The customer opens this lid to wire a servo drive for 24 or 36 V DC, then closes it to IP54. It also carries the drive's earth terminal, an M4 × 8 screw with a washer and a spring washer, 1.3 mm together.

Take the box's top face as height zero, and measure y rearward from the front of the box. The box is 57.2 mm wide with 3 mm walls, and its rim ends at y = 65.2. M3 threads lie at x = ±25, y = 3.5 and 62.2, in corner columns that are, walls included, 8 mm wide and 8 mm long in front, 9 mm long at the rear; their inner corners are rounded, at 3.6 mm in front and 3 mm at the rear. A 1 mm gasket lies on the rim, passes inside the threads and is to be squeezed to 0.8 mm. Behind the rim stands the rear cover, 0.4 mm high, with a back curved at 300 mm radius (crest at y = 73, 46 mm below zero) that the lid should continue.

Rubber cable entries fill parts of the front and left walls, level with the rim, and reach 3 mm inward; outside the wall their face plates rise 2.2 mm above it. The lid may rise to 8 mm. The earth terminal belongs near the front right corner. We build 5,000 drives a year.

A sheet-metal lid would need a welded nut for the earth screw and separate stops for the gasket. Die-cast A380 gives both in one piece, and 5,000 a year carries the tool.

The lid is 5.4 mm thick at its edge and 3 mm over the hollow. At each screw a pad stands 0.8 mm below the gasket face. It lands on the box's bare metal, which limits the squeeze and carries the earth connection. A lip 2.2 mm deep pilots the lid 0.15 mm inside the walls and clears the cable entries.

The M3 pan heads sit in pockets 2.8 mm deep, open to the outside so that water runs off. The earth boss hangs below the roof, because the M4 screw enters 6.7 mm. Its hole is blind, so the terminal does not break the seal. With the lid off, the box loses this earth. At 36 V DC it is not what guards against shock, but the supply must be off before the lid is opened; at mains voltage the terminal would belong on the box. The rear edge follows the 300 mm curve.

CAD program (build123d, mm):

```python
"""Lid. The front of the box lies at y = 72.3, and z = 0 is the gasket's upper face, 0.8 above the top of the box.

HEIGHT, HOUSING_H, LID_Z and BACK_CREST_Z count from the drive's underside.
"""

from functools import cache
from math import radians, tan
from build123d import *

BODY = 57.2
HALF = BODY / 2
LENGTH = 145.3
HEIGHT = 92.2
GASKET_SET = 0.8
PITCH = {2.5: 0.45, 3: 0.5, 4: 0.7}
CLEARANCE = {2.5: 2.9, 3: 3.4, 4: 4.5}
FRONT_L = 18.6
SHEET = 0.5
STATOR_SHEETS = 45
STACK = SHEET * STATOR_SHEETS  # the motor's stator, one of the lengths that place the box along the drive
REAR_L = 17.2
ENCODER_L, ADAPTER_L = 22.7, 10
STATOR_Y = FRONT_L
REAR_Y = STATOR_Y + STACK
ENCODER_Y = REAR_Y + REAR_L
ADAPTER_Y = ENCODER_Y + ENCODER_L
HOUSING_Y = ADAPTER_Y + ADAPTER_L
HOUSING_L = 46.5
HOUSING_H = 86
WALL = 3
BOX_L = 73
BOX_R = 3.5
COLUMN = 8
REAR_COLUMN_L = 9
LID_SCREW_X = 25
LID_SCREW_YS = (75.8, 134.5)
SIDE_ENTRY_Y = 104.9
BACK_R = 300
BACK_CREST_Z = 40
LID_Z = HOUSING_H + GASKET_SET
LID_T = HEIGHT - LID_Z
LID_POCKET_R, LID_POCKET_DEPTH = 3.3, 2.8
LID_WALL, LID_LIP, LID_LIP_H = 3, 1.6, 2.2
EARTH, EARTH_SCREW_L = (21, 83.5), 8
UP = (Align.CENTER, Align.CENTER, Align.MIN)
DOWN = (Align.CENTER, Align.CENTER, Align.MAX)


def mirrored(right):
    return right + [(-p[0], *p[1:]) for p in right[::-1]]


def slope(length, angle):
    return length * tan(radians(angle))


LID_SCREWS = [(x, y) for x in (-LID_SCREW_X, LID_SCREW_X) for y in LID_SCREW_YS]
WASHER_T, SPRING_WASHER_T = 0.8, 0.5
EARTH_GRIP = EARTH_SCREW_L - WASHER_T - SPRING_WASHER_T


def anticlockwise(points):
    area = sum(a[0] * b[1] - a[1] * b[0] for a, b in zip(points, [*points[1:], points[0]]))
    return list(points if area > 0 else points[::-1])


def outline(points, plane=Plane.XY):
    """A polygon; a third number rounds that corner."""
    with BuildSketch(plane) as sketch:
        Polygon(*[p[:2] for p in anticlockwise(points)], align=None)
        for x, y, radius in (p for p in points if len(p) > 2):
            fillet(sketch.vertices().sort_by_distance((x, y, 0))[0], radius)
    return sketch.sketch


def shrunk(points, by):
    """The same polygon with every side moved inward."""
    points, result = anticlockwise(points), []
    for a, b, c in zip([points[-1], *points], points, [*points[1:], points[0]]):
        u, v = (Vector(*q[:2]) - Vector(*p[:2]) for p, q in ((a, b), (b, c)))
        u, v = u.normalized(), v.normalized()
        shift, convex = (u + v) * by / (1 + u.dot(v)), u.cross(v).Z > 0
        result.append((b[0] - shift.Y, b[1] + shift.X, *[r - by if convex else r + by for r in b[2:]]))
    return result


def drafted(points, plane, length, draft):
    """A polygon extruded from its plane, narrowing by the draft; length is signed."""
    with BuildPart() as body:
        loft([outline(shrunk(points, 0), plane), outline(shrunk(points, slope(abs(length), draft)), plane.offset(length))], ruled=True)
    return body.part


def tap_depths(size, grip):
    """Depth of the thread and of its core hole, for a screw that enters by grip."""
    run_out = 1.5 * PITCH[size] + 0.1
    return round(grip + run_out, 1), round(grip + 2 * run_out + 0.1, 1)


def tapped(size, grip):
    """Blind tapped holes, down from the current locations."""
    thread, core = tap_depths(size, grip)
    Cylinder(size / 2, thread, align=DOWN, mode=Mode.SUBTRACT)
    Cylinder((size - PITCH[size]) / 2, core, align=DOWN, mode=Mode.SUBTRACT)


def from_rear(z, points):
    return Locations(*[Pos(x, y, z) for x, y in points])


def from_front(z, points):
    return Locations(*[Pos(x, y, z) * Rot(180, 0, 0) for x, y in points])


def pin(d, length, draft, mode=Mode.ADD):
    """A drafted boss or cored hole, rising from the current locations."""
    Cone(d / 2, d / 2 - slope(length, draft), length, align=UP, mode=mode)


def box_mouth(front, rear, inset, column, rear_column):
    """The top opening of the box, round its four screw columns."""
    x, post = HALF - inset, HALF - column
    right = [(post, front + inset, 1.2), (post, front + column, column - inset - 1.4), (x, front + column, 1.2),
             (x, rear - rear_column, 1.2), (post, rear - rear_column, 3), (post, rear - inset, 1.2)]
    return mirrored(right)


LID_FRONT, LID_SEAT_END = LENGTH - BOX_L, HOUSING_Y + HOUSING_L
LID_NOTCH, EARTH_BOSS_D = 1.9, 7.6


def lid_corners(reach):
    """A field at each lid screw, open to its corner."""
    with BuildSketch() as fields:
        for x, y in LID_SCREWS:
            with Locations((x + (8 - reach) * (1 if x > 0 else -1), y + (8 - reach) * (1 if y > SIDE_ENTRY_Y else -1))):
                RectangleRounded(16, 16, reach)
    return fields.sketch


def lid_opening(inset):
    column = HALF - LID_SCREW_X + LID_NOTCH + inset + 0.1
    return box_mouth(LID_FRONT, LID_SEAT_END, inset, column, column + REAR_COLUMN_L - COLUMN - 0.6)


@cache
def lid_casting():
    """Its own z runs from the gasket's face."""
    rear = LENGTH - BACK_R + (BACK_R**2 - (LID_Z - BACK_CREST_Z) ** 2) ** 0.5
    plan = [(-HALF, LID_FRONT, BOX_R), (HALF, LID_FRONT, BOX_R), (HALF, rear, 1.5), (-HALF, rear, 1.5)]
    floor, roof = LID_T - LID_POCKET_DEPTH, LID_T - LID_WALL
    with BuildPart() as pads:  # the corners land on metal and limit the gasket's squeeze
        with BuildSketch():
            add(outline([*plan[:2], (HALF, LID_SEAT_END), (-HALF, LID_SEAT_END)]))
            add(lid_corners(1), mode=Mode.INTERSECT)
        extrude(amount=-GASKET_SET)
    with BuildPart() as hollow:
        add(drafted(lid_opening(WALL + 0.15 + LID_LIP), Plane.XY.offset(-LID_LIP_H), LID_LIP_H + roof, 4))
        fillet(hollow.faces().sort_by(Axis.Z)[-1].edges(), 0.6)
    with BuildPart() as casting:
        extrude(outline(plan), LID_T, taper=2)
        with Locations(Pos(0, LENGTH - BACK_R, BACK_CREST_Z - LID_Z) * Rot(0, 90, 0)):
            Cylinder(BACK_R - 0.02, 2 * BODY, mode=Mode.INTERSECT)
        fillet(casting.faces().sort_by(Axis.Z)[-1].edges(), 0.6)
        add(pads.part)
        # A lip pilots it in the box
        add(drafted(lid_opening(WALL + 0.15), Plane.XY, -LID_LIP_H, 3))
        add(hollow.part, mode=Mode.SUBTRACT)
        with from_front(roof, [EARTH]):
            pin(EARTH_BOSS_D, tap_depths(4, EARTH_GRIP)[1] + 2.2 - LID_WALL, 3)
        # The screw heads lie in pockets, open to the corners in front and to the sides at the rear
        for x, y in LID_SCREWS:
            way, r = 1 if x > 0 else -1, LID_POCKET_R
            near, far = (y + r, y - 3 * r) if y < SIDE_ENTRY_Y else (y - r, y + r)
            pocket = [(x - way * r, near, r - 0.1), (x + way * 3 * r, near), (x + way * 3 * r, far), (x - way * r, far, r - 0.1)]
            add(drafted(pocket, Plane.XY.offset(LID_T), -LID_POCKET_DEPTH, 4), mode=Mode.SUBTRACT)
        with from_front(floor, LID_SCREWS):
            pin(CLEARANCE[3] + 0.3, floor + GASKET_SET, 3, Mode.SUBTRACT)
    return casting.part


with BuildPart() as lid:
    add(lid_casting())
    with from_rear(LID_T, [EARTH]):
        tapped(4, EARTH_GRIP)

result = lid.part
```
